- Stops a pivot pin from sliding out and from turning in its fork.
- The pin is 30 in diameter. Just outside the fork it has two flats, 20 across and 6.4 long, and it stands 6.8 further out.
- One M10 x 16 bolt holds the part to the fork. Its thread lies 42 from the pin's axis, in plate at least 10 thick.
- The hardest-worked pin carries 81 kN in a greased bush. At a friction of 0.1 that tries to turn it with about 120 N m.
- It must come off with one spanner in the field, with mud on it.
- 132 a year, all the same.

A fork that slides on to the two flats does both jobs with one bolt: its thickness locks the pin endways, and its prongs stop it turning. A split pin would hold it endways only.

I laser-cut it from 6 mm wear plate of 450 HB, so it enters the 6.4 mm groove freely. The bolt keeps 10 mm for its thread. The slot is 20.4 mm wide, 0.2 mm clear of each flat. The prongs are nearly 13 mm wide beside the pin and end 12 mm past its axis, just beyond the flats, which end at 11.2 mm. Longer prongs would hold nothing more.

The outline narrows from 23 mm radius at the pin to 14 mm at the bolt. At 120 N m the bolt takes 120 / 0.042 = 2.9 kN, and the flats' edges press on the prongs with about 250 MPa, below the steel's yield. The 11 mm hole lets the keeper settle on the flats before the bolt is tightened.

In S355 the prongs would be too weak in bending. The flats' ends press with 120 / 0.0112 = 10.7 kN in all, of which (10.7 - 2.9) / 2 = 3.9 kN falls near the tip of one prong. That is 25 mm from the slot's corner, where the prong is 10.5 mm wide and its section modulus 6 x 10.5² / 6 = 110 mm³: 3,900 x 25 / 110 = about 890 MPa, two and a half times the yield of S355. The wear plate yields at about 1,200 MPa, which leaves a third in hand.

The model, in FreeCAD:

```python
"""Pin keeper."""

import FreeCAD as App
import Part
from FreeCAD import Vector
from math import acos, atan2, cos, degrees, dist, radians, sin

PIN = 30
PIN_FLAT = 5
KEEPER_T = 6  # wear plate of 450 HB: in S355 the prongs would bend
KEEPER_REACH = {40: 48, 30: 42}
CLEAR = {5: 5.5, 6: 6.6, 8: 9, 10: 11, 12: 13.5, 14: 15.5, 16: 17.5}


def polar(r, angle, centre=(0, 0)):
    return centre[0] + r * cos(radians(angle)), centre[1] + r * sin(radians(angle))


def joined(runs):
    """A face from runs of one point (a corner) or three (an arc), joined by straight lines."""
    edges = []
    for run, following in zip(runs, runs[1:] + runs[:1]):
        if len(run) == 3:
            edges.append(Part.Arc(*run).toShape())
        if (following[0] - run[-1]).Length > 1e-6:
            edges.append(Part.LineSegment(run[-1], following[0]).toShape())
    return Part.Face(Part.Wire(edges))


def panel(x0, x1, y0, y1, r=0):
    box = Part.makeBox(x1 - x0, y1 - y0, KEEPER_T, Vector(x0, y0, 0))
    if r:
        box = box.makeFillet(r, [e for e in box.Edges if e.BoundBox.ZLength > KEEPER_T / 2])
    return box


def around(*discs):
    """A face whose rim runs anticlockwise round discs (x, y, radius); radius 0 is a sharp corner."""
    normals = [degrees(atan2(b[1] - a[1], b[0] - a[0]) - acos((a[2] - b[2]) / dist(a[:2], b[:2]))) for a, b in zip(discs, discs[1:] + discs[:1])]
    runs = []
    for k, (x, y, r) in enumerate(discs):
        sweep = (normals[k] - normals[k - 1]) % 360
        runs.append([Vector(*polar(r, normals[k - 1] + sweep * f, (x, y)), 0) for f in ((0, 0.5, 1) if r else (0,))])
    return joined(runs)


d = PIN

half = d / 2 - PIN_FLAT + 0.2
part = around((0, 0, d / 2 + 8), (KEEPER_REACH[d], 0, 14)).extrude(Vector(0, 0, KEEPER_T))
part = part.cut(panel(-d, d / 2 + 0.5, -half, half, 3))
part = part.cut(panel(-d, -d * 0.4, -d, d))
part = part.cut(Part.makeCylinder(CLEAR[10] / 2, KEEPER_T, Vector(KEEPER_REACH[d], 0, 0)))

result = part.removeSplitter()
Part.show(result)
```
